A robot's lower arm turns between two cheeks, and this is the removable left one: it carries the arm's shoulder bearing and leads a 20 mm cable harness from the turning column into the arm. Measured from the shoulder axis (x forward, z up, y outward from the column's joint face), the column offers M8 threads at (−220, −152), (−60, −152), (−198, −212), (−82, −212) and (−140, −240), 6 mm dowels at (−218, −184) and (−62, −184), and a 124 × 70 mm cable opening centred on (−140, −191). A hardened ring of 110 mm bore sits from y = −37 to −7, a liner of 100 mm outside diameter passes through it, the arm's hub (radius 85) ends at y = −9, and a cover closes the outside at y = 35. A collision puts 7 kN on the ring; the hall is dry and linty, and we build 2,000 a year.

The piece has to join a flat face low at the rear to a bearing ring up front, with a cable way between. I cast it in A356-T6 as an open tray with a hollow journal on its back. Every hollow opens to one side or the other, so the sand mould needs no core.

The tray's floor is 9 mm at the joint and its rim about 7 mm, with a boss for each cover screw. The journal is milled to 110.05 mm, a 0.05 mm press in the ring, and bored to 100 mm for the liner. That leaves a 5 mm wall. Even with 7 kN at the ring's far end, 30 mm out, bending is 7,000 × 30 / 41,000 mm³ = 5 MPa.

Journal and joint face are milled from the same side, so they stay square to each other. Dowel holes have 0.1 mm play, and the M8 heads sit in spot-faced bosses on the floor, under the cover.

The part in build123d (millimetres):

```python
"""Swing support: the removable left cheek of the turning column, here called the swing.

The brief's datum lies at (150, 128, 544): the shoulder axis at x = 150, z = 544, and the column's joint face at y = 128.
"""

import math
from collections import namedtuple
from functools import cache
from build123d import *

SHOULDER = (150, 544)
STOCK = 3
DRAFT = 0.02
LEAD_IN = 0.5
PITCH = {3: 0.5, 4: 0.7, 5: 0.8, 6: 1, 8: 1.25, 10: 1.5, 12: 1.75, 27: 2}
CLEAR = {3: 3.4, 4: 4.5, 5: 5.5, 6: 6.6, 8: 9, 10: 11, 12: 13.5}
CAP_HEAD = {3: (5.5, 2.5), 4: (7, 3), 5: (8.5, 4), 6: (10, 5), 8: (13, 6), 10: (16, 8), 12: (18, 10)}  # ISO 4762: head, key
WASHER = {4: (4.3, 9, 0.8), 5: (5.3, 10, 1), 8: (8.4, 16, 1.6), 10: (10.5, 20, 2)}  # ISO 7089, 300 HV
SYNC_W = 4  # a pair of notches lines up at the zero of each axis
BEARING_2 = (120, 150, 16)
BEARING_3 = (80, 100, 10)
BEARING_4 = (45, 68, 12)
SEAL_W = {BEARING_2: 12, BEARING_3: 10, BEARING_4: 8}  # DIN 3760
TRACK = {BEARING_2: (110, 30), BEARING_3: (70, 25)}  # bore and length of the hardened rings that seal and bearing run on
TRACK_PRESS = 0.05
DOWEL_PLAY = 0.1
DOWEL = (6, 16)
CHEEK_R, HEEL = 87, (10, 388, 106)
SWING_RIGHT, SWING_LEFT = (-80, -136), (128, 163)  # inner face and cover seam of each cheek
BRIDGE = [(10, 388, 102), (99, 392, 18), (-79, 392, 18)]
SWING_WALL = 7
SWING_WINDOW = [(10, 348, 30), (56, 372, 16), (-36, 372, 16)]
HUB_R = 85
HUB_LEFT = 119


def level(axis, at):
    return {"X": Plane.YZ.offset(at), "Y": Plane.XZ.offset(-at), "Z": Plane.XY.offset(at)}[axis[-1]]


def spot(axis, at, point=(0, 0)):
    return level(axis, at).from_local_coords(tuple(point[:2]))


def sign(way):
    return -1 if way[0] == "-" else 1


def heading(way):
    return Vector(*(sign(way) * (way[-1] == axis) for axis in "XYZ"))


def seat(way, at, point=(0, 0), x=None):
    """The place of a part whose own z points along way."""
    return Plane(spot(way, at, point), x_dir=x or ((0, 1, 0) if way[-1] == "X" else (1, 0, 0)), z_dir=heading(way)).location


def leaning(centre, radius, angle):
    """The point at an angle from upright, positive forward."""
    return centre[0] + radius * math.sin(math.radians(angle)), centre[1] + radius * math.cos(math.radians(angle))


def pairs(*points):
    return [(u, side * v) for u, v in points for side in ((1, -1) if v else (1,))]


def laid(points, origin, angle):
    """Points or circles moved to an origin, with their u along a leaning angle."""
    du, dv = leaning((0, 0), 1, angle)
    return [(origin[0] + u * du - v * dv, origin[1] + u * dv + v * du, *r) for u, v, *r in points]


def oblong(u0, u1, v0, v1, r):
    return [(u1 - r, v0 + r, r), (u1 - r, v1 - r, r), (u0 + r, v1 - r, r), (u0 + r, v0 + r, r)]


def disc(d, centre=(0, 0)):
    return [(*centre[:2], d / 2)]


def arcs(circles, inset=0):
    """Start, middle and end of the band's arc on each circle."""
    leave = [math.atan2(b[1] - a[1], b[0] - a[0]) - math.acos((a[2] - b[2]) / math.dist(a[:2], b[:2])) for a, b in zip(circles, circles[1:] + circles[:1])]
    spans = [(leave[k - 1], (leave[k] - leave[k - 1]) % math.tau) for k in range(len(circles))]
    return [[(u + (r - inset) * math.cos(t + f * span), v + (r - inset) * math.sin(t + f * span)) for f in (0, 0.5, 1)] for (u, v, r), (t, span) in zip(circles, spans)]


def outline(circles, inset=0):
    with BuildSketch() as sketch:
        if len(circles) == 1:
            with Locations(circles[0][:2]):
                Circle(circles[0][2] - inset)
        else:
            bends = arcs(circles, inset)
            with BuildLine():
                for bend, following in zip(bends, bends[1:] + bends[:1]):
                    ThreePointArc(*bend)
                    Line(bend[2], following[0])
            make_face()
    return sketch.sketch


def polygon(corners):
    with BuildSketch() as sketch:
        with BuildLine():
            Polyline(*[c[:2] for c in corners], close=True)
        make_face()
        for corner in corners:
            if len(corner) > 2:
                fillet(sketch.vertices().sort_by_distance((*corner[:2], 0))[0], corner[2])
    return sketch.sketch


def pad(axis, shape, start, end, inset=0, mode=Mode.ADD):
    sketch = shape if isinstance(shape, Sketch) else outline(shape, inset)
    extrude(level(axis, start) * sketch, end - start, dir=heading(axis[-1]), mode=mode)


def drafted(axis, circles, levels, mode=Mode.ADD):
    """An outline carried through (height, inset) levels."""
    loft([level(axis, at) * outline(circles, inset) for at, inset in levels], ruled=True, mode=mode)


def parted(start, parting, end, inset=0, draft=DRAFT):
    """Levels with draft both ways from a parting."""
    return [(at, inset + draft * abs(at - parting)) for at in dict.fromkeys((start, parting, end))]


def turned(axis, profile, centre=(0, 0), mode=Mode.ADD):
    place = Plane(seat(axis[-1], 0, centre))
    section = Plane(place.origin, x_dir=place.x_dir, z_dir=-place.y_dir)
    revolve(section * polygon(profile), Axis(place.origin, place.z_dir), mode=mode)


def solid_of(profile, cone=0):
    """Closes a profile on its axis; cone pushes both ends apart there, as draft."""
    return [(0, profile[0][1] - cone), *profile, (0, profile[-1][1] + cone)]


def rim(part, axis, at):
    return part.edges().filter_by_position(getattr(Axis, axis), at - 0.01, at + 0.01)


class Pocket(namedtuple("Pocket", "way top floor circles name")):
    def solids(self):
        with BuildPart() as cut:
            pad(self.way, self.circles, self.floor, self.top)
        return [cut.part]


class Skim(Pocket):
    """A face with nothing beside it that stands higher."""

    def solids(self):
        with BuildPart() as cut:
            pad(self.way, self.circles, self.floor, self.top, inset=-4)
        return [cut.part]


class Bore(namedtuple("Bore", "way top floor d centre cored name fit", defaults=(False,))):
    def solids(self):
        r, lead = self.d / 2, sign(self.way) * LEAD_IN
        mouth = [(r, self.top - lead), (r + LEAD_IN, self.top)] if self.fit else [(r, self.top)]
        with BuildPart() as cut:
            turned(self.way, solid_of([(r, self.floor), *mouth]), self.centre)
        return [cut.part]


class Journal(namedtuple("Journal", "way top floor d centre outer name")):
    def solids(self):
        r, lead = self.d / 2, sign(self.way) * LEAD_IN
        with BuildPart() as cut:
            turned(self.way, [(r, self.floor), (self.outer / 2, self.floor), (self.outer / 2, self.top), (r - LEAD_IN, self.top), (r, self.top - lead)], self.centre)
        return [cut.part]


class Holes(namedtuple("Holes", "way top floor d points kind name")):
    """kind: drill, tap, ream, or flat for a counterbore."""

    @property
    def drill(self):
        return {"tap": round(self.d - PITCH.get(self.d, 0) + 0.01, 1), "ream": round(self.d - 0.2, 1)}.get(self.kind, self.d)

    @property
    def drilled(self):
        return abs(self.top - self.floor) + {"tap": 2 * PITCH.get(self.d, 0), "ream": 1}.get(self.kind, 0)

    def solids(self):
        depth, r = abs(self.top - self.floor), self.drill / 2
        pilot = [(r, -self.drilled), (r, -depth)] if self.drill != self.d else []
        with BuildPart() as cut:
            turned("Z", [(0, -self.drilled - 0.6 * r * (self.kind != "flat")), *pilot, (self.d / 2, -depth), (self.d / 2, 0), (0, 0)])
        return [seat(self.way, self.top, point) * cut.part for point in self.points]


class Fix(namedtuple("Fix", "way seat face m length points")):
    """A set of cap screws: the heads bear at seat, and the thread begins at face."""

    def clear(self, name, floor=None):
        return Holes(self.way, self.seat, (self.face if floor is None else floor) - sign(self.way) * 0.5, CLEAR[self.m], self.points, "drill", name)

    def clear_from_behind(self, name):
        return Holes("+-"[self.way[0] == "+"] + self.way[1], self.face, self.seat + sign(self.way) * 0.5, CLEAR[self.m], self.points, "drill", name)

    def sunk(self, name, top):
        return Holes(self.way, top, self.seat, CAP_HEAD[self.m][0] + 1, self.points, "flat", name)

    def tapped(self, name, floor=None):
        tip = self.seat - sign(self.way) * (self.length + 2 * PITCH[self.m])
        return Holes(self.way, self.face, tip if floor is None else floor - sign(self.way) * 2.5 * PITCH[self.m], self.m, self.points, "tap", name)

    def places(self):
        return [seat(self.way, self.seat, point) for point in self.points]

    def on_washers(self):
        return self._replace(seat=self.seat + sign(self.way) * WASHER[self.m][2])


def sync_notch(way, top, floor, centre, radius, angle, length=5):
    return Pocket(way, top, floor, laid([(radius + SYNC_W / 2 + out, 0, SYNC_W / 2) for out in (0, length)], centre, angle), "zero notch")


def machine(cuts):
    add([solid for cut in cuts for solid in cut.solids()], mode=Mode.SUBTRACT)


Cover = namedtuple("Cover", "circles height skirt bevel wall notch fix pads")
HEEL_SPAN = math.dist(SHOULDER, HEEL[:2])
HEEL_WAY = Vector(HEEL[0] - SHOULDER[0], 0, HEEL[1] - SHOULDER[1]).normalized()
SWING_COVER = Cover([(0, 0, CHEEK_R - 1), (HEEL_SPAN, 0, HEEL[2] - 1)], 27, 12, 18, 4, 15,
                    Fix("+Z", 8, 0, 4, 16, pairs((-79, 0), (0, 79), (112, 89), (222, 97), (307, 0))), [])
CHEEK = [(*SHOULDER, CHEEK_R), HEEL]
SWING_COVER_PLACES = [seat("+Y", SWING_LEFT[1], SHOULDER, HEEL_WAY), seat("-Y", SWING_RIGHT[1], SHOULDER, HEEL_WAY)]


def cover_fixes(cover, places):
    """The left and the right cover's screws, in the frame of their link."""
    return [Fix(way, place.position.Y + sign(way) * cover.fix.seat, place.position.Y, cover.fix.m, cover.fix.length,
                [tuple((place * Pos(*point)).position)[::2] for point in cover.fix.points]) for way, place in zip(("+Y", "-Y"), places)]


SWING_COVER_FIX = cover_fixes(SWING_COVER, SWING_COVER_PLACES)


def gate_flat(top, floor, u, edge):
    """Where the gate is milled off"""
    return Pocket("-Y", top, floor, oblong(u - 28, u + 28, edge - 16, edge, 7), "gate")


def tray(circles, floor, mouth, wall, fix):
    """The hollow of a cheek, with a boss at each cover screw."""
    lean = 2 * DRAFT * abs(mouth - floor)
    with BuildPart() as hollow:
        drafted("Y", circles, [(floor, wall + lean), (mouth, wall)])
        fillet(rim(hollow, "Y", floor), 3)
        for point in fix.points:
            drafted("Y", disc(3 * fix.m + 1, point), [(floor - sign(fix.way), -lean), (mouth + sign(fix.way), 0)], Mode.SUBTRACT)
    return hollow.part


LUG_T = 0.8
SWING_FLOOR = SWING_LEFT[0] + 9
BUNDLES = {2: 20, 3: 16, 4: 13, 5: 11}  # the harness's diameter, by the first motor that it still serves
CLAMP_TAB = 1.6
CLAMP_REACH = 9
SWING_SUPPORT_FIX = Fix("+Y", SWING_FLOOR, SWING_LEFT[0], 8, 25, [(-70, 392), (90, 392), (-48, 332), (68, 332), (10, 304)])
SWING_DOWELS = [(-68, 360), (88, 360)]
SWING_CLAMP_AT = spot("Y", 0, SHOULDER) + HEEL_WAY * 130 + HEEL_WAY.cross(heading("Y")) * (BUNDLES[2] / 2 + CLAMP_REACH)
SWING_CLAMP_FIX = Fix("+Y", SWING_FLOOR + 8 + CLAMP_TAB, SWING_FLOOR + 8, 5, 10, [tuple(SWING_CLAMP_AT)[::2]])
SWING_EARTH_FIX = Fix("+Y", SWING_FLOOR + 10 + LUG_T, SWING_FLOOR + 10, 6, 10, [(78, 520)])
BEARING_2_Y = HUB_LEFT - SEAL_W[BEARING_2] - BEARING_2[2]
LINER_D, LINER_FLANGE, LINER_Y = 100, 110, SWING_FLOOR - 1.5


@cache
def swing_support_casting():
    inner, seam = SWING_LEFT
    with BuildPart() as casting:
        drafted("Y", CHEEK, parted(inner + 1, inner + 1, seam + STOCK))
        drafted("Y", BRIDGE, [(inner - 2, 2.3), (inner + 1, 2)])
        turned("Y", solid_of([(57.5, BEARING_2_Y - 2), (58.2, HUB_LEFT), (HUB_R + 1, HUB_LEFT), (HUB_R + 1.5, inner + 1)]), SHOULDER)
        add(tray(CHEEK, SWING_FLOOR, seam + 6, SWING_WALL, SWING_COVER_FIX[0]), mode=Mode.SUBTRACT)
        for point in SWING_SUPPORT_FIX.points:
            drafted("Y", disc(18, point), [(SWING_FLOOR - 1, 0), (SWING_FLOOR + 2, 0.5)])
        drafted("Y", disc(14, *SWING_CLAMP_FIX.points), [(SWING_FLOOR - 1, 0), (SWING_CLAMP_FIX.face + 2, 0.5)])
        drafted("Y", disc(15, *SWING_EARTH_FIX.points), [(SWING_FLOOR - 1, 0), (SWING_EARTH_FIX.face + 2, 0.5)])
        drafted("Y", SWING_WINDOW, [(inner - 4, -0.3), (inner + 1, 0), (SWING_FLOOR + 4, -0.6)], Mode.SUBTRACT)
        turned("Y", solid_of([(48.5, BEARING_2_Y - 4), (47, inner + 1), (47.3, SWING_FLOOR - 3), (51, SWING_FLOOR + 1)]), SHOULDER, Mode.SUBTRACT)
    return casting.part


SWING_SUPPORT_CUTS = [
    Skim("+Y", SWING_LEFT[1] + 4, SWING_LEFT[1], CHEEK, "cover seam"), SWING_COVER_FIX[0].tapped("cover threads"),
    SWING_SUPPORT_FIX.sunk("screw seats", SWING_FLOOR + 3), SWING_SUPPORT_FIX.clear("screw holes", SWING_LEFT[0] - 2),
    Holes("+Y", SWING_CLAMP_FIX.face + 3, SWING_CLAMP_FIX.face, 16, SWING_CLAMP_FIX.points, "flat", "clamp seat"), SWING_CLAMP_FIX.tapped("clamp thread"),
    Bore("+Y", SWING_FLOOR + 1, LINER_Y, LINER_FLANGE + 2, SHOULDER, 92, "liner seat"), Bore("+Y", LINER_Y, BEARING_2_Y - 1, LINER_D, SHOULDER, 92, "liner bore"),
    Holes("+Y", SWING_EARTH_FIX.face + 3, SWING_EARTH_FIX.face, 16, SWING_EARTH_FIX.points, "flat", "earth seat"), SWING_EARTH_FIX.tapped("earth thread"),
    Skim("-Y", BEARING_2_Y - 3, BEARING_2_Y, disc(118, SHOULDER), "journal end"), Journal("-Y", BEARING_2_Y, HUB_LEFT + 2, TRACK[BEARING_2][0] + TRACK_PRESS, SHOULDER, 2 * CHEEK_R + 2, "journal"),
    sync_notch("-Y", HUB_LEFT + 2, HUB_LEFT + 7, SHOULDER, HUB_R - 1, 90),
    Pocket("-Y", SWING_LEFT[0] - 3, SWING_LEFT[0], BRIDGE, "joint face"), gate_flat(SWING_LEFT[0], SWING_LEFT[0] + 12, HEEL[0], HEEL[1] - HEEL[2] + 0.8),
    Holes("-Y", SWING_LEFT[0], SWING_FLOOR + 1, DOWEL[0] + DOWEL_PLAY, SWING_DOWELS, "drill", "dowel holes")]

with BuildPart() as support:
    add(swing_support_casting())
    machine(SWING_SUPPORT_CUTS)

result = support.part
```
